This link joins a palletizing robot's shoulder to its elbow, 1,280 mm above. Measure across from the middle plane. At the shoulder's near side a reducer's output face lies at 170 mm, with a 140 mm pilot, twelve M16 screws at radii of 88 and 120, and a 12 mm dowel 120 above the axis. At the far side is a ball bearing 350 mm across, from 127 to 160, which must float 1.5 mm. A crank hub 156 wide turns between them, on a 100 mm stub held in the near side. At the elbow, 90 mm journals carry an upper arm 224 wide; their nut and collar seat at 178. Ten M10 screws on a 112 mm circle hold the far collar, which a balancer bends with up to 4 kN m. Six cables and hoses, a bundle 46 mm thick, must run up inside and be clamped there. The drive bends the arm with up to 17.5 kN m, and turning the robot twists it by at most as much. Two dampers press its front, 145 mm above the shoulder, with 150 kN each. When the arms fold, two press its back with 100 kN each, at 335 mm one way and at 1,023 the other; it carries the upper pair itself. Leaning back, it stops with a heel on its near leg, 260 mm under the shoulder, against two more on the robot's frame. At zero, a 12 mm pin through the frame enters the heel. 400 a year, hosed down.

Twist and bending together ask for a closed box, and the two ends ask for forks. Ductile iron, sand-cast on its side round one core, gives both in one piece; then it is milled, bored and drilled in a jig. The heel is 127 mm long in the direction in which the pattern leaves the sand, and with straight sides it would tear it. So its sides taper by 1.5 degrees, which narrows its end by 3 mm a side; the 40 mm dampers take up the slant, 2 mm from one to the other.

The legs stand 168 mm apart and clear the crank's hub by 6 each side. The upper fork is 236 wide inside, again 6 clear of the upper arm. Between them runs a box about 270 wide with 12 mm walls. It flares toward the fork, whose faces stand 356 apart. A relief in front of the fork cuts into the box, so a 22 mm wall behind it closes the section again. The front wall is 32 thick up to 260 mm, where the dampers strike. At the two places where folding presses the back, the wall is 22 thick, with a cross rib 62 deep.

The far bearing's seat is 39.5 deep and 0.02 over size, so the ring can slide. The lines enter between the legs and leave through a rounded 110 x 90 opening. Two hand holes in the back, 100 x 80, let a fitter reach the clamps.

The model, in CadQuery:

```python
"""Lower arm."""

import math
import cadquery as cq


def polar(radius, angle):
    return radius * math.cos(math.radians(angle)), radius * math.sin(math.radians(angle))


def circle_of(count, radius, start=0):
    return [polar(radius, start + 360 * k / count) for k in range(count)]


def side(y, at=(0, 0), way=0):
    """A plane at y through the point (x, z), looking away from the middle or the given way."""
    way = way or math.copysign(1, y)
    return cq.Plane((at[0], y, at[1]), (-way, 0, 0), (0, way, 0)).location


def facing(at, angle):
    """A plane through the point (x, z) that looks so far above the front; its x is the robot's y."""
    ahead, rise = polar(1, angle)
    return cq.Plane((at[0], 0, at[1]), (0, 1, 0), (ahead, 0, rise)).location


def swing(angle, at=(0, 0)):
    """The place of a link that has turned forward about its pivot at (x, z)."""
    return cq.Location((at[0], 0, at[1]), (0, 1, 0), angle)


TOP_VIEW = cq.Plane.XY().location
SIDE_VIEW = cq.Plane.XZ().location
FRONT_VIEW = cq.Plane.YZ().location
SHOULDER = (300, 814.5)
LOWER_ARM = 1280
BOTH = (-1, 1)  # near side, far side
CENTRE = [(0, 0)]
DRAFT = 1.5
LEAD_IN = 1
SEAT = 0.02
FLOAT = 1.5  # end play of a bearing ring that slides in its seat
PITCH = {3: 0.5, 4: 0.7, 5: 0.8, 6: 1, 8: 1.25, 10: 1.5, 12: 1.75, 16: 2, 20: 2.5, 24: 3}
CLEAR = {3: 3.4, 4: 4.5, 5: 5.5, 6: 6.6, 8: 9, 10: 11, 12: 13.5, 16: 17.5, 20: 22, 24: 26}
DOWEL = 12
PILLARS = (60, 180, 300)
SHOULDER_GEAR = dict(carrier=290, spigot=140, bolts=[(88, 0), (120, -13), (120, 0), (120, 13)], dowel=polar(120, 90))
CHEEK_EARS = [polar(245, 270 + way * 42) for way in BOTH]
ZERO_BORES = (CHEEK_EARS[0], (-242, -45))  # x, z; at 0 degrees a 12 pin passes through the robot's frame into the first, in this arm's heel; the second is the crank's
LOWER_ROWS = [(-10, -60, 209, 137, 34), (110, -52, 219, 137, 34), (215, -42, 220, 137, 36), (360, -41, 215, 136, 38), (550, -44, 201, 133, 38), (745, -51, 180, 133, 38),
              (940, -56, 152, 138, 36), (1085, -63, 123, 160, 30), (1180, -74, 99, 171, 24), (1285, -81, 81, 172, 18)]
LOWER_WALL = 12
HUB_R, HUB_Y, OUTPUT_Y, LEG_Y = 215, 165, 170, 84
ARCH = [(-LEG_Y, 0), (LEG_Y, 0), (LEG_Y, 10), (54, 76, 100), (0, 110, 25), (-54, 76, 100), (-LEG_Y, 10)]  # between its legs, seen from the front
HUB_GAP = [(300, -300, 0), (300, 10, 0), (186, 10, 0), (186, 88, 0), (142, 88, 20), (85, 165, 120), (12, 169, 0), (-10, 186, 0), (-10, 250, 10), (-300, 250, 0), (-300, -300, 0)]
LEG_RECESS = [(68, 80), (192, 80), (190, 132, 14), (70, 132, 6)]
FORK_R, FORK_Y, FORK_GAP, FORK_DEPTH = 86, 178, 118, 165
BACK_HOLES, BACK_HOLE = [(-46, 628), (-55, 922)], (80, 100)  # hand holes in its back: x, z; width, height
BACK_PADS = [(-45, 500), (-52, 745)]  # a harness block is screwed on from outside at each
FORK_RELIEF, RELIEF_CORNER = [(17, 1170), (200, 1170), (200, 1014), (130, 1024, 40)], 20  # for the upper arm's keel
RELIEF_WALL = [(32, 1115), (170, 1115), (170, 937)]  # 22 thick behind the relief, it closes the box from the front wall to the floor of the fork
FORK_EXIT, FORK_EXIT_AT = (110, 90), facing((55, 1080), 65)  # the opening for the harness: width, length
COLLAR_SCREWS = circle_of(10, 56)
KEEL_Y = 112
ARM_HOLE_R = 19
B61856 = dict(bore=280, outside=350, width=33)
BUFFER = (75, 40)
WIDE_BUFFER = (100, 40)
BUFFER_STUD = (12, 18)
ARM_STOPS = (-44, 86)
FOLD_STOP = 71
FRONT_POST = [(375, 412), (436, 412), (510, 535, 20), (510, 565), (402, 565), (402, 585, 4), (375, 585, 4)]
ARM_REST = facing((460, FRONT_POST[3][1]), 90)
HEEL = [(35, -185, 10), (35, -288, 10), (-15, -288, 14), (-45, -185, 10)]  # on the lower arm's near leg, as it lies at its stop; draft takes 3 off these radii by its end, where the edge needs 4
LUG_Y = 211
ARM_BACK = facing((-39.5, 335), 180)
TAIL_UNDER, TAIL_REST_Y = facing((-260, 6), -90), (-54, 54)
FRONT_WALL = (32, 260)  # where the lower arm strikes: thickness, up to z
STOP_RIB = (100, 22, 30, 62)  # inside each wall that a fold damper bears on: length and thickness of a pad, width and depth of the rib that ties it to both sides


def meeting(face, place, buffer):
    """The plane that looks at a face across a damper, when the face's link stands in that place."""
    return place * face * cq.Location((0, 0, buffer[1]), (1, 0, 0), 180)


TAIL_REST = meeting(TAIL_UNDER, swing(-FOLD_STOP, (0, LOWER_ARM)), BUFFER)
ARM_FRONT = meeting(ARM_REST, swing(ARM_STOPS[1], SHOULDER).inverse, WIDE_BUFFER)
BLOCK, BLOCK_WALL, BLOCK_SCREWS = (24, 56, 58), 18, [(0, way * ARM_HOLE_R) for way in BOTH]  # length, width, height


def outline(corners, plane="XY"):
    """A closed wire, counter-clockwise, through corners (x, y) or (x, y, radius)."""
    if sum(a[0] * b[1] - b[0] * a[1] for a, b in zip(corners, corners[1:] + corners[:1])) < 0:
        corners = corners[::-1]
    points, runs = [cq.Vector(c[0], c[1]) for c in corners], []
    for k, corner in enumerate(corners):
        here, radius = points[k], corner[2] if len(corner) > 2 else 0
        if not radius:
            runs.append([here])
            continue
        back, on = (points[k - 1] - here).normalized(), (points[(k + 1) % len(points)] - here).normalized()
        half = math.acos(max(-1, min(1, back.dot(on)))) / 2
        leg = radius / math.tan(half)
        runs.append([here + back * leg, here + (back + on).normalized() * (radius / math.sin(half) - radius), here + on * leg])

    end = runs[0][0]
    drawing = cq.Workplane(plane).moveTo(end.x, end.y)
    for run in runs:
        if (run[0] - end).Length > 1e-6:
            drawing = drawing.lineTo(run[0].x, run[0].y)
        if len(run) == 3:
            drawing = drawing.threePointArc(run[1], run[2])
        end = run[-1]
    return drawing.close()


def oblong(x, y, length, height, radius=None):
    radius = radius or min(length, height) / 2
    return outline([(x + a * length / 2, y + b * height / 2, radius) for a, b in ((-1, -1), (1, -1), (1, 1), (-1, 1))])


def drafted(plane, profile, z0, z1, edge=0, draft=DRAFT):
    """The profile drawn on the plane from z0 to z1 with draft, its far edge rounded."""
    solid = profile.extrude(abs(z1 - z0), taper=draft)
    if edge:
        solid = solid.faces(">Z").edges().fillet(edge)
    if z1 < z0:
        solid = solid.mirror("XY")
    return cq.Workplane(obj=solid.translate((0, 0, z0)).val().moved(plane))


def slab(corners, half, edge=0):
    """A side view (x, z) drawn to both sides of the parting at y = 0."""
    solid = outline(corners, "XZ").extrude(half, both=True)
    return solid.faces("|Y").edges().fillet(edge) if edge else solid


def spun(profile, plane=TOP_VIEW):
    """A profile of corners (radius, z) revolved about the plane's z."""
    solid = outline(profile, "XZ").revolve(360, (0, 0, 0), (0, 1, 0))
    return cq.Workplane(obj=solid.val().moved(plane))


def gathered(parts):
    """Several parts on one stack."""
    return cq.Workplane().newObject([part.val() for part in parts])


def drum(at, radius, half, edge):
    """A round boss along y, drafted from the middle."""
    end = radius - half * math.tan(math.radians(DRAFT))
    return spun([(0, -half), (end, -half, edge), (radius, 0), (end, half, edge), (0, half)], cq.Plane((at[0], 0, at[1]), (0, 0, -1), (0, 1, 0)).location)


def limb(rows, wall=0, span=None, count=25):
    """A smooth cast limb along z through rows (along, from, to, half width, corner radius); with a wall, the room inside it."""
    stations = [row[0] for row in rows]
    rates = [[(v - u) / (b[0] - a[0]) for u, v in zip(a, b)] for a, b in zip(rows, rows[1:])]
    slopes = [rates[0], *([2 * p * q / (p + q) if p * q > 0 else 0 for p, q in zip(a, b)] for a, b in zip(rates, rates[1:])), rates[-1]]
    (start, end), sections = span or (stations[0], stations[-1]), []
    for i in range(count):
        along = start + (end - start) * i / (count - 1)
        k = min(sum(station <= along for station in stations), len(rows) - 1) - 1
        step = stations[k + 1] - stations[k]
        t = (along - stations[k]) / step
        _, low, high, half, corner = [(1 + 2 * t) * (1 - t) ** 2 * a + t * (1 - t) ** 2 * step * p + t * t * (3 - 2 * t) * b + t * t * (t - 1) * step * q
                                      for a, b, p, q in zip(rows[k], rows[k + 1], slopes[k], slopes[k + 1])]
        steep = [math.hypot(1, p + (q - p) * t) for p, q in zip(slopes[k], slopes[k + 1])]
        low, high, half, corner = low + wall * steep[1], high - wall * steep[2], half - wall, corner - wall / 2
        lean = half * math.tan(math.radians(DRAFT))
        section = outline([(low, 0), (low + lean * steep[1], -half, corner), (high - lean * steep[2], -half, corner),
                           (high, 0), (high - lean * steep[2], half, corner), (low + lean * steep[1], half, corner)], cq.Plane.XY((0, 0, along)))
        sections.append(section.val())
    return cq.Workplane(obj=cq.Solid.makeLoft(sections))


def seat(plane, steps):
    """The cutter of a stepped bore (d, depth) with its lead-in."""
    mouth = steps[0][0] / 2
    profile, top = [(0, 1), (mouth + LEAD_IN + 1, 1), (mouth, -LEAD_IN)], 0
    for d, depth in steps:
        if top:
            profile.append((d / 2, -top))
        profile.append((d / 2, -depth))
        top = depth
    return spun([*profile, (0, -top)], plane)


def drilling(kind, d, depth):
    """The drill's diameter, and the depth that it reaches at full size."""
    if kind == "tap":
        return d - PITCH[d], depth + 3 * PITCH[d]
    return (d - 0.3, depth) if kind == "ream" else (d, depth)


def hole_profile(kind, d, depth, through):
    """The half section of a hole; threads are plain, at their major diameter."""
    drill, deep = drilling(kind, d, depth)
    profile = [(0, 2), (d / 2, 2), (d / 2, -depth)]
    if through:
        return [*profile, (0, -depth)]
    run_on = [(drill / 2, -depth), (drill / 2, -deep)] if deep > depth else []
    return [*profile, *run_on, (0, -deep - drill / 2 * math.tan(math.radians(31 if kind in ("ream", "drill") else 20)))]


def holes(plane, points, kind, d, depth, through=False):
    """The cutters of like holes: drill, tap or ream."""
    profile = hole_profile(kind, d, depth, through)
    return gathered([spun(profile, plane * cq.Location((x, y, 0))) for x, y in points])


def output_bolts(gear):
    return [polar(radius, pillar + turn) for pillar in PILLARS for radius, turn in gear["bolts"]]


def buffer_holes(plane, places):
    """Tapped for the dampers' studs."""
    return holes(plane, [(y, 0) for y in places], "tap", BUFFER_STUD[0], BUFFER_STUD[1] + 3)


def buffer_seat(plane, y0, y1, depth, buffer=BUFFER):
    """The metal under a row of dampers."""
    return drafted(plane, oblong((y0 + y1) / 2, 0, y1 - y0, buffer[0] + 3, buffer[0] / 2), 0, -depth, 6, 0)


def stop_rib(plane):
    """A pad and a cross rib behind a wall that dampers bear on."""
    pad, thick, width, deep = STOP_RIB
    half = [(pad / 2 + thick, 0, 0), (pad / 2, -thick, 10), (width / 2 + 2, -thick, 12), (width / 2, -deep, 8)]
    rib = slab([*half, *((-x, z, r) for x, z, r in half[::-1])], FORK_Y)
    return cq.Workplane(obj=rib.val().moved(plane * cq.Location((0, 0, 0), (0, 0, 1), 90)))


BLOCK_PADS = [cq.Plane((x, 0, z), (0, 0, 1), (-1, 0, 0)).location for x, z in BACK_PADS]
LOWER_ARM_CUTS = [
    seat(side(-OUTPUT_Y), [(SHOULDER_GEAR["spigot"], 16), (100, OUTPUT_Y - LEG_Y)]),
    holes(side(-OUTPUT_Y), output_bolts(SHOULDER_GEAR), "tap", 16, OUTPUT_Y - LEG_RECESS[2][1], True), holes(side(-OUTPUT_Y), [SHOULDER_GEAR["dowel"]], "ream", DOWEL, 16),
    seat(side(HUB_Y), [(B61856["outside"] + SEAT, 38 + FLOAT), (330, HUB_Y - LEG_Y)]),
    *(seat(side(way * FORK_Y, (0, LOWER_ARM)), [(90, FORK_Y - FORK_GAP)]) for way in BOTH)]
LOWER_ARM_JIG = [
    buffer_holes(TAIL_REST, TAIL_REST_Y), *(holes(pad, BLOCK_SCREWS, "drill", CLEAR[8], BLOCK_WALL, True) for pad in BLOCK_PADS),
    holes(side(FORK_Y, (0, LOWER_ARM)), COLLAR_SCREWS, "tap", 10, 22), holes(side(-LUG_Y, ZERO_BORES[0]), CENTRE, "ream", DOWEL, 16)]


def block_seat(pad):
    """The flat inside a wall on which a harness block stands."""
    return drafted(pad, oblong(0, 0, BLOCK[0] + 8, BLOCK[1] + 8, 6), -5, -BLOCK_WALL, 2)


def lower_arm_body():
    return (
        limb(LOWER_ROWS)
        .union(gathered([drum((0, 0), HUB_R, HUB_Y, 18), drum((0, LOWER_ARM), FORK_R, FORK_Y, 10)]))
        .union(gathered([
            drafted(SIDE_VIEW, cq.Workplane().circle(SHOULDER_GEAR["carrier"] / 2 + 3), HUB_Y - 10, OUTPUT_Y),
            drafted(swing(-ARM_STOPS[0]) * SIDE_VIEW, outline(HEEL), LEG_Y, LUG_Y, 4),
            buffer_seat(ARM_FRONT, *(way * (LOWER_ROWS[1][3] - 2) for way in BOTH), 45, WIDE_BUFFER),
            buffer_seat(TAIL_REST, *(y + way * BUFFER[0] / 2 for way, y in zip(BOTH, TAIL_REST_Y)), STOP_RIB[1]),
            *(drafted(pad, oblong(0, 0, 36, 78), -7, 0, draft=45) for pad in BLOCK_PADS),
        ]))
    )


def lower_arm_rooms():
    front = LOWER_ROWS[1][2] - FRONT_WALL[0]
    return (
        limb(LOWER_ROWS, wall=LOWER_WALL, span=(HUB_R - 10, LOWER_ARM - FORK_DEPTH - 22), count=15)
        .cut(gathered([
            *map(block_seat, BLOCK_PADS),
            drafted(TAIL_REST, oblong(0, -10, 2 * FORK_Y, 200, 20), 40, -LOWER_WALL - 6, 6, 0),
            stop_rib(TAIL_REST),
            stop_rib(ARM_BACK),
            slab([(front, 0), (front + 60, 0), (front + 60, FRONT_WALL[1] + 120), (front, FRONT_WALL[1], 30)], FORK_Y),
            slab(RELIEF_WALL, FORK_Y),
        ]))
        .union(gathered([
            drafted(TAIL_REST, oblong(0, -35, 2 * FORK_GAP - 4, 190, 10), 60, 0, 8, 0),
            slab(FORK_RELIEF, KEEL_Y + 2, RELIEF_CORNER),
            *(drafted(facing(at, 180), oblong(0, 0, *BACK_HOLE), -22, 10, draft=0) for at in BACK_HOLES),
        ]))
        .union(gathered([
            slab(HUB_GAP, LEG_Y),
            drafted(FRONT_VIEW, outline(ARCH), front - 20, front + 60, draft=0),
            spun(LEG_RECESS, side(0, way=-1)),
            drafted(TOP_VIEW, oblong(front - 61, 0, 120, 210, 30), 64, HUB_R + 4, draft=0),  # the harness enters here
            drafted(FORK_EXIT_AT, oblong(0, 0, *FORK_EXIT), -25, 50, draft=0),  # and leaves here
            drafted(FRONT_VIEW, oblong(0, LOWER_ARM, 2 * FORK_GAP, 2 * FORK_DEPTH, 30), -150, 170, draft=0),
        ]))
    )


arm = lower_arm_body().cut(lower_arm_rooms())
for cutter in LOWER_ARM_CUTS + LOWER_ARM_JIG:
    arm = arm.cut(cutter)

result = arm
```
